- Connects an electric leg's sliding rod to the fork of its upper joint, and lands on a buffer when the leg parks. 12 a year.
- Datum: the landing face; heights count toward the fork.
- The rod is 140 mm across and enters from below. It is closed by a steel plug whose top is at 50 mm, tapped M16 at x ±20, y ±33. Catch pins in the rod, below that top, must be covered.
- The fork's base is at 145 mm. It has a 40 mm locating hole 6 mm deep, clearance holes in the same pattern, and is 55 mm thick.
- A steel ring, 210 mm bore, 250 mm outside and 26 mm high, sits round the foot, level with the landing face. A switch looks at it from 2 mm away. Four M8 set screws through the ring, at 13 mm, press on the foot and hold it there.
- Buffer: 156 to 234 mm diameter, about 60 kN.
- Leg force 24.8 kN either way; twist 220 N m.

This piece moves with the rod, so its mass costs motor force. In aluminium it weighs about 14 kg; in steel it would be about 40 kg.

The load runs straight through. Four long M16 screws clamp fork, rod end and plug together, so the aluminium is only squeezed and needs no threads. At 24.8 kN each screw sees 6.2 kN. Between plug and fork stand 95 mm of solid metal.

A skirt reaches 50 mm down over the rod with 0.15 mm of play, which centres the piece and hides the catch pins. The foot is turned down to 209.9 mm for the steel ring, under a shoulder that takes the ring's share of the buffer's push. The body above stays at 250 mm, flush with the ring, to pass the switch.

A 39.9 mm spigot, 5 mm high, finds the fork's hole. It is all round work: two turning set-ups, a drill jig and powder coating, with the fits and the clamped faces masked.

The model, in CadQuery:

```python
"""Rod end. It stands on z = 0, its landing face; YOKE_BASE, ROD_END_NECK, ROD_END_FOOT and PLUG_TOP are depths below the upper joint's pivot."""

import cadquery as cq

CLEAR = {3: 3.4, 4: 4.5, 5: 5.5, 6: 6.6, 8: 9, 10: 11, 12: 13.5, 16: 17.5, 20: 22, 24: 26}
PILOT = 0.1
LEAD_IN = 1
YOKE_BASE = 150
YOKE_SCREWS = [(x, y) for x in (-20, 20) for y in (-33, 33)]
YOKE_PILOT_D, YOKE_PILOT_H = 40, 6
ROD_END_NECK = 185
ROD_END_FOOT = 295
PLUG_TOP = 245
ROD_END_D = 250
ROD_END_NECK_D = 192
ROD_D = 140
ROD_PLAY = 0.15
STRIKER_BORE, STRIKER_T = 210, 26  # the ring round the rod end's foot


def half_section(corners):
    """Half of a turned piece's section, from corners (diameter, z) or (diameter, z, chamfer)."""
    spots, outline = [cq.Vector(c[0] / 2, c[1], 0) for c in corners], []
    for k, corner in enumerate(corners):
        beside = (spots[k - 1], spots[(k + 1) % len(spots)]) if len(corner) > 2 else ()
        outline += [spots[k] + (other - spots[k]).normalized() * corner[2] for other in beside] or [spots[k]]
    return cq.Workplane("XZ").polyline([(p.x, p.y) for p in outline]).close()


def make_rod_end():
    seat, neck, top = (ROD_END_FOOT - s for s in (PLUG_TOP, ROD_END_NECK, YOKE_BASE))
    end = half_section([
        (0, seat),
        (ROD_D + ROD_PLAY, seat),
        (ROD_D + ROD_PLAY, 0, 2),
        (STRIKER_BORE - PILOT, 0, LEAD_IN),
        (STRIKER_BORE - PILOT, STRIKER_T),
        (ROD_END_D, STRIKER_T, 1),
        (ROD_END_D, neck, 8),
        (ROD_END_NECK_D, neck),
        (ROD_END_NECK_D, top, 2),
        (YOKE_PILOT_D - PILOT, top),
        (YOKE_PILOT_D - PILOT, top + YOKE_PILOT_H - 1, LEAD_IN),
        (0, top + YOKE_PILOT_H - 1),
    ]).revolve(360, (0, 0, 0), (0, 1, 0))
    screw_holes = (
        cq.Workplane("XY", origin=(0, 0, top))
        .pushPoints(YOKE_SCREWS)
        .circle(CLEAR[16] / 2)
        .extrude(seat - top)
    )
    return end.cut(screw_holes)


result = make_rod_end()
```
